The turning half of a drone's outrunner motor carries the magnets and two folding blades. Heights are from the motor's base. Two bearings, 37 mm outside and 7 wide, sit at 36 and 61 mm. The magnet ring, 112 mm outside and 107 inside, must hang with its top at 60 mm; the magnets inside it begin 5 mm below that. Windings reach 61 mm up, between 37 and 48 mm radius. Each blade turns on an M8 bolt with a 10 mm pilot, 41 mm from the axis, and its bolt seats 82 mm up. At 2,500 rpm a blade pulls 5 kN outward; a tie above the blades takes half. Four M4 screws on a 52 mm circle below must stay within reach of a key. A rain cover will be screwed on top. The motor needs cooling air. 240,000 a year.

Hub, disc, rim and blade posts are one A380 die casting. Building them up would add joints in the path of the blades' pull.

The disc is 4 mm thick, from 64 to 68 mm, and clears the windings by 3 mm. Six windows in it let air through, and four of them lie above the screws. The posts are 19.8 mm at the root. With 2.5 kN at the top, 14 mm up, each root sees 35,000 / 740 = 47 MPa. Without the tie it would be more than double. The 10 mm pilot bores are reamed, so the M8 threads below them don't take the side load.

A land between the bearing seats takes thrust both ways. The magnet ring fits over a 4 mm spigot and stops on a ledge, for bonding. Seats, spigot and ledge are turned from 0.5 mm of stock, so that the magnets run true to the bearings. Four M2 threads hold the cover.

The part in build123d (millimetres):

```python
"""Motor bell."""

import math
from build123d import *

CAST_DRAFT = 1.5
PITCH = {2: 0.4, 2.5: 0.45, 3: 0.5, 4: 0.7, 5: 0.8, 6: 1.0, 8: 1.25, 20: 1.5}  # ISO 261 coarse, but fine for 20
BOTH = (1, -1)
Z = Vector(0, 0, 1)


def polar(radius, angle):
    return radius * math.cos(math.radians(angle)), radius * math.sin(math.radians(angle))


def slope(angle):
    return math.tan(math.radians(angle))


RING_D = 112
RING_BORE = 107
RING_Z = (20, 60)
BEARING_D, BEARING_W, BEARING_Z = 37, 7, (36, 61)  # 6805
BEARING_SEAT = BEARING_D - 0.02
BELL_TOP, BELL_DECK, POST_R, POST_D, POST_TOP = 68, 4, 41, 19.8, 82
COVER_SCREWS = [polar(48, 45 + 90 * k) for k in range(4)]
BLADE_PILOT = (10, 5)
BLADE_THREAD = (8, 17.5)
STOCK = 0.5


def outline(corners, radius=0):
    """A flat face through corners (u, v), or (u, v, radius) where one has a radius of its own."""
    face = Face(Wire.make_polygon([c[:2] for c in corners]))
    for corner in corners:
        if r := (corner[2] if len(corner) > 2 else radius):
            face = face.fillet_2d(r, [min(face.vertices(), key=lambda v: (Vector(v) - Vector(corner[:2])).length)])
    return face if face.normal_at().Z > 0 else outline(corners[::-1], radius)


def rise(face, start, end, draft=0, on=Plane.XY):
    """The face extruded from start to end along the plane's normal, narrowing by the draft."""
    way = Z if end > start else -Z
    solid = Solid.extrude(face, Z * (end - start))
    if draft:
        solid = solid.draft(solid.faces().sort_by(Axis.Z)[1:-1], Plane((0, 0, 0), z_dir=way), draft)
    return on.location * Pos(0, 0, start) * solid


def rod(start, end, d, draft=0):
    """A round bar, d across at its start; it narrows by the draft, or widens if that is negative."""
    way = Vector(end) - Vector(start)
    seat = Plane(start, z_dir=way)
    if not draft:
        return Solid.make_cylinder(d / 2, way.length, seat)
    return Solid.make_cone(d / 2, d / 2 - way.length * slope(draft), way.length, seat)


def spun(profile):
    """A profile of corners (radius, z) revolved about z."""
    return Solid.revolve(Plane.XZ.location * outline(profile), 360, Axis.Z)


def cut(*tools):
    add(list(tools), mode=Mode.SUBTRACT)


def hole(at, along, d, depth, **finish):
    return {"at": tuple(Vector(at)), "along": tuple(Vector(along)), "d": d, "depth": depth, **finish}


def tapped(at, along, size, depth):
    return hole(at, along, round(size - PITCH[size], 2), depth + 3 * PITCH[size], tap=size, tap_depth=depth)


def drill(holes):
    tools = []
    for h in holes:
        r, depth = h.get("ream", h["d"]) / 2, h["depth"]
        mouth = [(h["tap"] / 2, -1), (h["tap"] / 2, h["tap_depth"]), (r, h["tap_depth"])] if "tap" in h else [(r, -1)]
        tools.append(Plane(h["at"], z_dir=h["along"]).location * spun([(0, -1), *mouth, (r, depth), (0, depth)]))
    cut(*tools)


def bell_holes():
    pilot, length = BLADE_PILOT
    return [*[hole((side * POST_R, 0, POST_TOP), -Z, pilot - 0.2, length + 1, ream=pilot) for side in BOTH],
            *[tapped((side * POST_R, 0, POST_TOP), -Z, BLADE_THREAD[0], POST_TOP - BELL_TOP + BELL_DECK + 3) for side in BOTH],
            *[tapped((*at, BELL_TOP), -Z, 2, BELL_DECK + 1) for at in COVER_SCREWS]]


cast = False

(low, high), seat, deck, spigot = BEARING_Z, BEARING_SEAT / 2, BELL_TOP - BELL_DECK, RING_BORE / 2 - 0.02
land, ledge, skirt = seat - 1.5, RING_Z[1], RING_Z[1] - 4
if cast:
    bore = [(seat - 0.4, BELL_TOP), (seat - 0.7, high + STOCK), (land - 0.4, high + STOCK), (land - 0.9, low + BEARING_W - STOCK), (seat - 0.7, low + BEARING_W - STOCK), (seat - 0.4, low)]
    rim = [(spigot + 0.4, skirt), (spigot + 0.6, ledge - STOCK), (RING_D / 2, ledge - STOCK), (RING_D / 2, ledge)]
else:
    bore = [(seat + 0.4, BELL_TOP), (seat, BELL_TOP - 0.4), (seat, high), (land, high), (land, low + BEARING_W), (seat, low + BEARING_W), (seat, low + 0.4), (seat + 0.4, low)]
    rim = [(spigot, skirt), (spigot, ledge), (RING_D / 2, ledge)]
with BuildPart() as bell:
    add(spun([*bore, (seat + 2.8, low), (seat + 3.5, deck, 2), (spigot - 2.6, deck, 1), (spigot - 2.2, skirt), *rim, (RING_D / 2 - 0.3, BELL_TOP - 0.8), (RING_D / 2 - 1.1, BELL_TOP)]))
    for side in BOTH:
        add(rod((side * POST_R, 0, BELL_TOP - 1), (side * POST_R, 0, POST_TOP + STOCK * cast), POST_D, CAST_DRAFT))
        cut(rod((side * POST_R, 0, POST_TOP + 1), (side * POST_R, 0, deck - 1), 6.3, CAST_DRAFT))
    window = outline([(22.3, -4.6), polar(44, -12), polar(44, 12), (22.3, 4.6)], 3)
    cut(*[Rot(0, 0, half + angle) * rise(window, BELL_TOP + 1, deck - 1, 3) for half in (0, 180) for angle in (45, 90, 135)])  # cooling air, and the way to the motor's screws
    if not cast:
        drill(bell_holes())

result = bell.part
```
